Two rotors of a toy quadcopter turn clockwise, seen from above, and need this propeller: 200,000 a year. Heights are from the top face of the shaft's upper bush, with the rotor midway in its end float.

- Thrust: 0.34 N in hover at about 3,200 rpm, 0.57 N at 4,200 rpm, for at most 8.8 mN m.
- Shaft: 1.96 mm, ending at 7.1 mm. A flat 0.68 mm from the axis starts at 2.8 mm. A 1.25 mm cross hole, square to the flat, lies at 5.1 mm, for a 1.2 x 6 mm tapping screw.
- The hub rests on the bush, which is 4 mm across, when the rotor stands; end float is 0.4 mm in all.
- Pod below: an 8.8 mm opening round the bush, then solid up to 0.9 mm.
- Neighbouring rotor axes are 202 mm away, with propellers of the same size. The hull's nearest tall part is 100 mm away.
- It hits walls and grass, down to 0 °C, and is replaced by the owner.

Low power wants a large disc, and 155 mm leaves 47 mm between neighbouring tips. The two blades are set at 19° at 15 mm radius and 15° at the tip, on chords of 17 to 23 mm. They are 0.9 mm thick at 15 mm radius and 0.7 mm from 45 mm outward.

Impact polypropylene lets a blade bend when it hits something, and moulding repeats the twist at no extra cost.

The hub is about 7 mm across. Its bore carries a matching flat and ends on a floor at the shaft's end. Together these bring the 0.95 mm pilot into line with the cross hole, so the owner only pushes the propeller home and drives the screw. The thread bites in the hub on both sides of the shaft.

Above the floor the hub is cored out, 2.4 mm wide, to avoid a thick lump. Below, only a 3.8 mm ring, 0.5 mm high, touches the bush.

The anticlockwise propeller looks alike and fits the same shaft; on the wrong rotor, either one thrusts downward and tips the craft over at take-off. So this one carries an A on top of a blade near the hub, 3 mm high and raised 0.2 mm. The letter weighs 0.7 mg and moves the centre of mass by only 0.003 mm. The designer of the anticlockwise propeller is asked for a B of the same size in the same place, and the owner's instructions must show the corners for each. R and L would be taken for right and left, but each side of the craft has one of each.

The part in build123d (millimetres):

```python
"""Propeller CW. The top face of the upper bush is at z = 64.2. The part is built anticlockwise and mirrored at the end, which brings the seat for the screw's head to -y."""

import math
from functools import cache
from build123d import *

PROP_D = 155
DRAFT = 0.6
PLAY = 0.2
THRUST_D = 3.8
BUSH_BORE = 2
BUSH_L = 2
BUSH_Z = (37.7, 62.2)
END_FLOAT = 0.4
SHAFT_D = 1.96
SHAFT_TOP = 71.3
FLAT_Y, FLAT_Z = 0.68, 67  # the shaft's flat, which drives the propeller and lines up its cross screw
HUB_D, HUB_CORE, HUB_Z = 7, 2.4, (BUSH_Z[1] + BUSH_L + END_FLOAT / 2, 79.6)
HUB_RELIEF, HUB_FLOOR = 0.5, 0.9  # the gate lies behind the thrust ring; the shaft's end stops on the floor
CROSS_Z = 69.3
CROSS_PILOT = 0.95
CROSS_SEAT = 2.9
EDGE_T = 0.7
BLADE = [(2, 2.1, -2.1, 78.5, 76.3, 0.2, 1.3), (5, 4.8, -7.5, 79, 73.2, 0.7, 1.1), (9, 7.4, -11.8, 79.3, 72, 1.1, 1), (15, 8.8, -13.3, 79.6, 72.1, 1.3, 0.9),
         (28, 9.2, -12.2, 80.5, 73.7, 1.3, 0.75), (45, 9.5, -10.3, 81.8, 75.8, 1.2, 0.7), (62, 9.6, -8.7, 83.1, 77.8, 1.1, 0.7), (79.5, 9.6, -7, 84.5, 80, 1, 0.7)]
TIP = [(PROP_D / 2 - back, y) for back, y in ((6, -8.5), (2.8, -6.8), (1.2, -3.8), (0.4, 2.8), (0.4, 7.5), (2, 11))]
LETTER_X, LETTER_H = 8, 0.2  # the radius at which the letter's feet stand, and how far it is raised
LOW = (Align.CENTER, Align.CENTER, Align.MIN)


def pin(d, start, end, draft=DRAFT):
    """A boss or a cored hole: d across at the height start, and wider by the draft toward the height end."""
    with BuildPart(Plane((0, 0, start), z_dir=(0, 0, end - start))) as part:
        Cone(d / 2, d / 2 + math.tan(math.radians(draft)) * abs(end - start), abs(end - start), align=LOW)
    return part.part


def turned(*points):
    """A solid of revolution about z from its (radius, z) corners."""
    with BuildPart() as part:
        with BuildSketch(Plane.XZ):
            with BuildLine():
                Polyline(*points, close=True)
            make_face()
        revolve(axis=Axis.Z)
    return part.part


def bore(d, mouth, end, lead=0.3):
    """A round seat with a lead-in at its mouth."""
    way = math.copysign(1, end - mouth)
    return turned((0, mouth), (d / 2 + lead, mouth), (d / 2, mouth + way * lead), (d / 2, end), (0, end))


def blade_points(r, lead, trail, z_lead, z_trail, camber, thick):
    """Leading edge, crown and trailing edge of a section's mean line, and its half-thickness along z at the edges and the crown."""
    steep = math.hypot(1, (z_lead - z_trail) / (lead - trail))
    line = [Vector(r, lead, z_lead), Vector(r, (lead + trail) / 2, (z_lead + z_trail) / 2 + camber), Vector(r, trail, z_trail)]
    return line, [Vector(0, 0, steep * t / 2) for t in (EDGE_T, thick, EDGE_T)]


def arch(points):
    """The parabola from the first point through the second to the third."""
    a, crown, b = points
    return Bezier(a, 2 * crown - (a + b) / 2, b)


def blade_rows(count=24):
    """The blade's rows at even steps, on smooth curves through the listed ones."""
    rates = [[(v - u) / (b[0] - a[0]) for u, v in zip(a, b)] for a, b in zip(BLADE, BLADE[1:])]
    slopes = [rates[0], *([2 * p * q / (p + q) if p * q > 0 else 0 for p, q in zip(a, b)] for a, b in zip(rates, rates[1:])), rates[-1]]
    rows = []
    for step in range(count):
        r = BLADE[0][0] + (BLADE[-1][0] - BLADE[0][0]) * step / (count - 1)
        k = max(k for k, row in enumerate(BLADE[:-1]) if row[0] <= r)
        span = BLADE[k + 1][0] - BLADE[k][0]
        t = (r - BLADE[k][0]) / span
        rows.append([a + (b - a) * t * t * (3 - 2 * t) + span * t * (1 - t) * (p * (1 - t) - q * t) for a, b, p, q in zip(BLADE[k], BLADE[k + 1], slopes[k], slopes[k + 1])])
    return rows


def blade():
    with BuildPart() as part:
        sections = []
        for row in blade_rows():
            line, halves = blade_points(*row)
            with BuildLine(mode=Mode.PRIVATE) as section:
                back = arch(p + h for p, h in zip(line, halves))
                face = arch(p - h for p, h in zip(line, halves))
                Line(back @ 0, face @ 0)
                Line(back @ 1, face @ 1)
            sections.append(Face(section.wire()))
        loft(sections)
        with BuildSketch():  # the raked tip
            with BuildLine():
                Spline(*TIP)
                Polyline(TIP[-1], (PROP_D, TIP[-1][1]), (PROP_D, 2 * TIP[0][1]), TIP[0])
            make_face()
        extrude(amount=2 * HUB_Z[1], dir=(0, 0, 1), mode=Mode.SUBTRACT)
    return part.part


def cross_hole():
    """The pilot for the screw through hub and shaft, with a seat for its head on +y."""
    with BuildPart() as hole:
        with Locations(Plane((0, CROSS_SEAT, CROSS_Z), z_dir=(0, 1, 0))):
            Cylinder(CROSS_PILOT / 2, HUB_D + 0.5, align=(Align.CENTER, Align.CENTER, Align.MAX))
            Cylinder(1.3, 2, align=LOW)
    return hole.part


@cache
def make_propeller_ccw():
    """The flat and the floor of its bore bring the pilot onto the shaft's cross hole."""
    with BuildPart() as seat:
        add(bore(BUSH_BORE, HUB_Z[0], SHAFT_TOP))
        with BuildSketch(Plane.YZ):
            flat, foot = FLAT_Y + (BUSH_BORE - SHAFT_D) / 2, FLAT_Z + PLAY
            Polygon((BUSH_BORE / 2 + 0.1, foot), (BUSH_BORE / 2 + 0.1, SHAFT_TOP), (flat, SHAFT_TOP), (flat, foot + 0.7), align=None)
        extrude(amount=BUSH_BORE, both=True, mode=Mode.SUBTRACT)
    with BuildPart() as propeller:
        add(pin(HUB_D - 0.3, HUB_Z[0] + HUB_RELIEF, HUB_Z[1]))
        fillet(propeller.edges().sort_by(Axis.Z)[-1], 1.2)
        add(pin(THRUST_D, HUB_Z[0], HUB_Z[0] + HUB_RELIEF))
        with PolarLocations(0, 2):
            add(blade())
        add([seat.part, pin(HUB_CORE, SHAFT_TOP + HUB_FLOOR, HUB_Z[1]), cross_hole()], mode=Mode.SUBTRACT)
    return propeller.part


def letter():
    """The A on top of a blade, which tells this propeller from the anticlockwise one. It lies along x, so that mirroring leaves it as it is."""
    x = LETTER_X
    with BuildPart() as mark:
        with BuildSketch():
            Polygon((x, -1.4), (x + 3, -0.3), (x + 3, 0.3), (x, 1.4), (x, 0.8), (x + 2.2, 0), (x, -0.8), align=None)
            with Locations((x + 0.9, 0)):
                Rectangle(0.5, 1.5)
        extrude(amount=2 * HUB_Z[1])
        add(Pos(0, 0, LETTER_H) * blade(), mode=Mode.INTERSECT)  # its top follows the blade's
    return mark.part


with BuildPart() as propeller:
    add(make_propeller_ccw())
    add(letter())
    mirror(about=Plane.XZ, mode=Mode.REPLACE)

result = propeller.part
```
